Six of these hang a robot's floor pan, with its batteries, under the main frame, so 18,000 are needed a year. Each spans 100 mm between a seat in the pan and one in the frame, which are 4 mm deep and can be bored to suit up to 23 mm across, and takes an M8 screw from each end that reaches 18 mm into it from below and 17 mm from above. A jolt pulls it with 300 N, and a collision pushes the pan sideways with 500 N per post.

The sideways push decides the section. Held at both ends, the post bends with 500 N x 50 mm = 25 N m. A 20 mm bar with an 8 mm hole has a section modulus of 765 mm³, which gives 33 MPa; the 300 N pull adds about 1 MPa. Aluminium 6061-T6 carries that easily and is light.

So the post is plain bar, sawn, faced to 100 mm and tapped M8 from each end. The threads are 20 mm deep, so neither screw bottoms before it clamps. Both ends are alike, so it cannot be fitted upside down. Chamfers of 0.5 mm lead it into its seats. The full diameter runs from end to end, which leaves no turning to do.

The model, in build123d:

```python
"""Frame post."""

from build123d import *

FRAME_POST = (20, 100, 8, 20)
BOTTOM = (Align.CENTER, Align.CENTER, Align.MIN)


def bores(points, diameter, z0, z1):
    """Upright cylinders to cut from a piece."""
    with BuildPart() as plugs:
        with Locations(*[(x, y, min(z0, z1)) for x, y in points]):
            Cylinder(diameter / 2, abs(z1 - z0), align=BOTTOM)
    return plugs.part


def tapped_post(diameter, length, thread, depth):
    with BuildPart() as post:
        Cylinder(diameter / 2, length, align=BOTTOM)
        chamfer(post.edges().filter_by(GeomType.CIRCLE), 0.5)
        for z in (0, length - depth):
            add(bores([(0, 0)], thread, z, z + depth), mode=Mode.SUBTRACT)
    return post.part


result = tapped_post(*FRAME_POST)
```
